A steel Tr20x4 screw turned by handwheel feeds a milling quill up and down, and this nut passes up to 1,500 N from it to an iron lug, in both directions. Taking the lug's underside as datum, the lug has a 30 mm through hole, 36 mm long, with an M6 set screw entering from the side at 18 mm; above the lug there are 22 mm free, but at the bottom of the 80 mm stroke a collar on the screw comes within 5 mm of the underside. The screw is greased, depth is set by hand to 0.1 mm, and we need 60 nuts a year.

Sliding on a steel screw calls for bronze, so the nut is turned from CuSn12. Seat, bore and thread are cut in one chucking, which keeps the thread in line with the seat.

A flange below lifts the lug, and a circlip in a groove above pulls it down. The flange is 38 mm across and only 3 mm thick, which leaves 2 mm to the collar at full stroke. The body is 41 mm long, so 3.4 mm of bronze stands behind the circlip's groove; feeding down presses it with 1,500 N / 67 mm² = 22 N/mm².

The seat is 30.06 mm, a press fit in the lug, and the set screw bears on it as a second guard against turning.

Nearly ten turns of thread carry the load at about 1,500 / (π × 18 × 2 × 9.75) = 1.4 N/mm², so wear should be slow. The thread has 0.2 mm of backlash, which must be kept to one side when depth is set.

The model, in CadQuery:

```python
"""Feed nut. Its flange lifts the lug, and a circlip pulls the lug down. The origin lies on the flange's seat."""

import math
import cadquery as cq

BRONZE_TIGHT = 0.06
B51102 = (15, 28, 9, 4.8)
NUT_CLIP = (28.6, 1.6, 1.5, 3.5, 5, 2, 4.2)
BOX_WALL_Z = (-178, -163)
LUG_Z = -46
LUG_ARM_H = 36
FEED_D = 20
FEED_PITCH = 4
NUT_BORE = 16
NUT_ROOT_D = 20.5
FEED_FLANK = 15
FEED_BACKLASH = 0.2
FEED_NUT_D, FEED_NUT_L, FEED_NUT_FLANGE = 30, 41, (38, 3)
MITRE_BACK = 37
WHEEL_Z = BOX_WALL_Z[0] - B51102[2] - MITRE_BACK


def undercut(d, z):
    """The corners, from below, of a relief DIN 509 E 0.8 x 0.3 at the shoulder z of a turned seat, which lies above it."""
    return [(d - 0.6, z), (d - 0.6, z + 1.4), (d, z + 2.5)]


def clip_groove(d, clip, z):
    """The corners of the groove for a circlip or an O-ring, from z upward."""
    groove_d, width = clip[:2]
    return (d, z), (groove_d, z), (groove_d, z + width), (d, z + width)


def thread_root_width(root_d):
    """How wide the trapezoidal groove is at its root."""
    return (FEED_PITCH + FEED_BACKLASH) / 2 - abs(root_d - (FEED_D - FEED_PITCH / 2)) * math.tan(math.radians(FEED_FLANK))


def thread_groove(root_d, mouth_d):
    """One turn of the trapezoidal groove, starting on +x at z = 0."""
    root = thread_root_width(root_d) / 2
    mouth = root + abs(mouth_d - root_d) / 2 * math.tan(math.radians(FEED_FLANK))
    helix = cq.Wire.makeHelix(FEED_PITCH, FEED_PITCH, FEED_D / 2)
    return (
        cq.Workplane("XZ")
        .polyline([(root_d / 2, root), (mouth_d / 2, mouth), (mouth_d / 2, -mouth), (root_d / 2, -root)])
        .close()
        .sweep(cq.Workplane(obj=helix), isFrenet=True)
    )


def thread_turns(z0, z1, phase=0):
    """Where each turn starts, for a thread that runs out at both heights."""
    return [(0, 0, phase + k * FEED_PITCH) for k in range(math.floor((z0 - phase) / FEED_PITCH - 0.5), math.ceil((z1 - phase) / FEED_PITCH + 0.5))]


def feed_nut_blank():
    (flange_d, flange_t), seat_d = FEED_NUT_FLANGE, FEED_NUT_D + BRONZE_TIGHT
    corners = [(NUT_BORE, -flange_t), (flange_d, -flange_t), (flange_d, 0), *undercut(seat_d, 0),
               *clip_groove(seat_d, NUT_CLIP, LUG_ARM_H), (seat_d, FEED_NUT_L), (NUT_BORE, FEED_NUT_L)]
    inner, outer = cq.selectors.RadiusNthSelector(0), cq.selectors.RadiusNthSelector(-1)
    r = seat_d / 2
    shoulder = cq.selectors.BoxSelector((-r, -r, -0.1), (r, r, 0.1), boundingbox=True)
    return (
        cq.Workplane("XZ")
        .polyline([(d / 2, z) for d, z in corners])
        .close()
        .revolve(360, (0, 0, 0), (0, 1, 0))
        .edges(shoulder).fillet(0.8)
        .faces("<Z").edges(inner).chamfer(2.5)
        .faces("<Z").edges(outer).chamfer(0.5)
        .faces(">Z").edges(inner).chamfer(2.5)
        .faces(">Z").edges(outer).chamfer(1)
    )


groove, phase = thread_groove(NUT_ROOT_D, NUT_BORE - 1), (WHEEL_Z + FEED_PITCH / 2 - LUG_Z + LUG_ARM_H / 2) % FEED_PITCH
nut = feed_nut_blank()
for start in thread_turns(-FEED_NUT_FLANGE[1], FEED_NUT_L, phase):
    nut = nut.cut(groove.translate(start))

result = nut
```
